A laboratory bath tops itself up from a reservoir, through a 1/8 inch hose at the rear. This part leads the liquid from the hose into the tank. Datum: centre of its 3.3 mm hole in the steel mounting plate, on the top face; x forward, y outward, z up, in mm.

- The plate is 1.5 thick, and the passage must be vapour-tight.
- A wall at x -63 has a notch 5 wide, centred on y 0, with its bottom at z 5.75. Rest in it.
- The control head's underside is at z 14.5, in front of x -64.
- A larger hose fitting stands at the rear between y -26 and -6; leave fingers room beside it.
- Normal liquid level: about z -24. The bath must not siphon back into the reservoir.
- Water, glycol, alcohol or silicone oil; -40 to 200 °C.
- One per bath, 2,500 a year.

For a 1/8 inch hose I take 304 stainless tube of 3.2 mm outside and 0.7 mm wall. It can be welded into the plate and stands all the liquids.

Resting in the notch, the tube has its axis at 5.75 + 1.6 = 7.35 mm above the plate. That sets the bend radius: at 7 mm the downward bend is finished 0.35 mm above the plate, so the tube crosses it straight and a plain round hole fits closely for the weld.

Inside the tank it ends 5 mm below the plate's top, which is 19 mm above the normal liquid level. It needs that height when the liquid warms: silicone oil, about 130 mm deep here, swells by some 10% from 20 to 120 °C, so it rises 13 mm. A tube 12.5 mm longer would end only about 6 mm above the normal level; the oil would cover its mouth by over 6 mm and could siphon back. This mouth stays 6 mm clear of the same oil, and is covered only when the tank is full almost to the brim.

Behind the wall the tube turns outward and up, to a tip 29 mm to the side and 21.5 mm above the plate. This takes the small hose away from the large fitting and leaves over 26 mm of straight tube to push it on.

The part in FreeCAD (millimetres):

```python
"""Refill tube. The brief's datum lies at (80, 58, 502.5) here; the axes point the same way."""

import math

import FreeCAD as App
import Part
from FreeCAD import Vector

DECK_Z = 500
SHEET_T = 1.5
STOP_T = 1
PLATE_Z = DECK_Z + STOP_T
PLATE_TOP = PLATE_Z + SHEET_T
RISER_T = 1
PORT_TUBE = (12.7, 0.9, 25)
PORT_Z = PLATE_TOP + RISER_T + PORT_TUBE[0] / 2  # height of this tube's axis, 7.35 above the plate
THIN_TUBE, THIN_Y, THIN_DROP_X, THIN_TIP = (3.2, 0.7, 7), 58, 80, (0, 87, 524)
THIN_END = PLATE_TOP - 5  # the mouth in the tank, 19 above the normal level, as warm liquid rises


def bent(corners, radius):
    points = [Vector(*c) for c in corners]
    edges = []
    start = points[0]
    for before, corner, after in zip(points, points[1:], points[2:]):
        back = (before - corner).normalize()
        ahead = (after - corner).normalize()
        half = back.getAngle(ahead) / 2
        setback = radius / math.tan(half)
        arc_start = corner + back * setback
        arc_end = corner + ahead * setback
        arc_mid = corner + (back + ahead).normalize() * (radius / math.sin(half) - radius)
        edges.append(Part.LineSegment(start, arc_start).toShape())
        edges.append(Part.Arc(arc_start, arc_mid, arc_end).toShape())
        start = arc_end
    edges.append(Part.LineSegment(start, points[-1]).toShape())
    return Part.Wire(edges)


def tube(path, d, wall):
    first = path.Edges[0]
    start = first.valueAt(first.FirstParameter)
    direction = first.tangentAt(first.FirstParameter)

    def rod(radius):
        profile = Part.Wire([Part.makeCircle(radius, start, direction)])
        return path.makePipeShell([profile], True, False)

    return rod(d / 2).cut(rod(d / 2 - wall))


def thin_path(side):
    (x, tip_y, z), y = THIN_TIP, side * THIN_Y
    return bent([(x, side * tip_y, z), (x + 5, y, PORT_Z), (THIN_DROP_X, y, PORT_Z), (THIN_DROP_X, y, THIN_END)], THIN_TUBE[2])


side = 1

result = tube(thin_path(side), *THIN_TUBE[:2])
Part.show(result)
```
